A robot arm stands on the overhanging right side of a tracked vehicle's steel deck. This piece stiffens the deck below it, and carries a camera and a lamp.

- Datum: on the floor, 100 mm ahead of the hull's middle; x to the left, y to the rear, z up.
- Deck: underside at z = 629, outer edge at x = −495.
- Arm: foot centred at x = −410, y = 315, with a 34 mm cable hole there. Its load is 430 N down and 330 Nm in any direction.
- Hull: side face at x = −270. A steel bar is screwed to it, 9.5 thick, from y = 210 to 395 and z = 503 to 545. Above the bar, a 48 mm hole at y = 350, z = 582 takes the cables of arm, camera and lamp into the hull.
- Camera: M12 stud with two upright flats, 10.8 across; seat facing right at x = −440, y = 283, z = 585.
- Lamp: the same stud; seat facing forward at y = 205, x = −408, z = 580.
- Track below: stay above z = 440.
- Wet, dirty surroundings. 40 a year.

The deck overhangs the hull, so the arm's moment has to reach the hull's side. At its face that is 330 + 430 × 0.14 = 390 Nm.

One folded sheet does it: a web at x = −440 and two gussets that run inward to the hull. It is laser-cut from 4.76 mm mild steel, bent at 6 mm inside radius, and welded under the deck and to the bar. The gussets embrace the bar's ends.

They deepen toward the hull, from 104 to 124 mm, as the moment does. Without counting the deck, the two give 2 × 4.76 × 124² / 6 = 24,400 mm³, so 16 MPa; mild steel is ample. Against rust it is painted with the deck, after welding.

The web is the camera's seat and the front gusset the lamp's, which saves two brackets. Their holes have flats 11.1 apart, so a stud can't turn while its nut is tightened. The underside stays open for the nuts, and the side toward the hull for the cables.

The model, in CadQuery:

```python
"""Pedestal right. Stiffens the deck under the arm, and carries a side camera and a lamp."""

import cadquery as cq

T5 = 4.76
T8 = 7.94
HULL_X = 270
DECK = 637
HULL_TOP = DECK - T8
PEDESTAL_X, PEDESTAL_Y, PEDESTAL_Z = 440, (205, 400), 525
SIDE_CAMERA = (283, 585)
SIDE_LAMP = (424, 580)
STUD_D, STUD_HOLE, STUD_FLATS = 12, 12.5, 10.8  # the stud that fixes a lamp, camera or antenna
BEND_R = 6  # inside radius of the folds
DROP = 20  # the gussets are this much deeper at the root


def stud_hole(plane, at, depth=20):
    """A hole with two flats, in which a stud can't turn."""
    half = STUD_FLATS / 2 + 0.15
    flats = cq.Workplane(plane, origin=at).rect(2 * half, 2 * STUD_D).extrude(depth, both=True)
    return cq.Workplane(plane, origin=at).circle(STUD_HOLE / 2).extrude(depth, both=True).intersect(flats)


side = -1

(front, rear), x, root = PEDESTAL_Y, side * PEDESTAL_X, side * (HULL_X + 1)
length, width = root - x, rear - front
bottom = PEDESTAL_Z - DROP
height = HULL_TOP - bottom

# web and two gussets, folded from one sheet
inside = (
    cq.Workplane("XY", origin=(x + T5, front + T5, bottom))
    .box(length, width - 2 * T5, height, centered=False)
    .edges("|Z and <X")
    .fillet(BEND_R)
)
channel = (
    cq.Workplane("XY", origin=(x, front, bottom))
    .box(length, width, height, centered=False)
    .edges("|Z and <X")
    .fillet(BEND_R + T5)
    .cut(inside)
)

# the lower edge is level over the web and its bends, and slopes along the gussets
bend = BEND_R + T5
outline = (
    cq.Workplane("XZ", origin=(0, front, 0))
    .polyline([
        (x, HULL_TOP),
        (x, PEDESTAL_Z),
        (x + bend, PEDESTAL_Z),
        (x + bend, PEDESTAL_Z - DROP * bend / length),
        (root, bottom),
        (root, HULL_TOP),
    ])
    .close()
    .extrude(-width)
)

pedestal = (
    channel.intersect(outline)
    .cut(stud_hole("YZ", (x, *SIDE_CAMERA)))
    .cut(stud_hole("XZ", (side * (SIDE_LAMP[0] - 16), front, SIDE_LAMP[1])))
)

result = pedestal
```
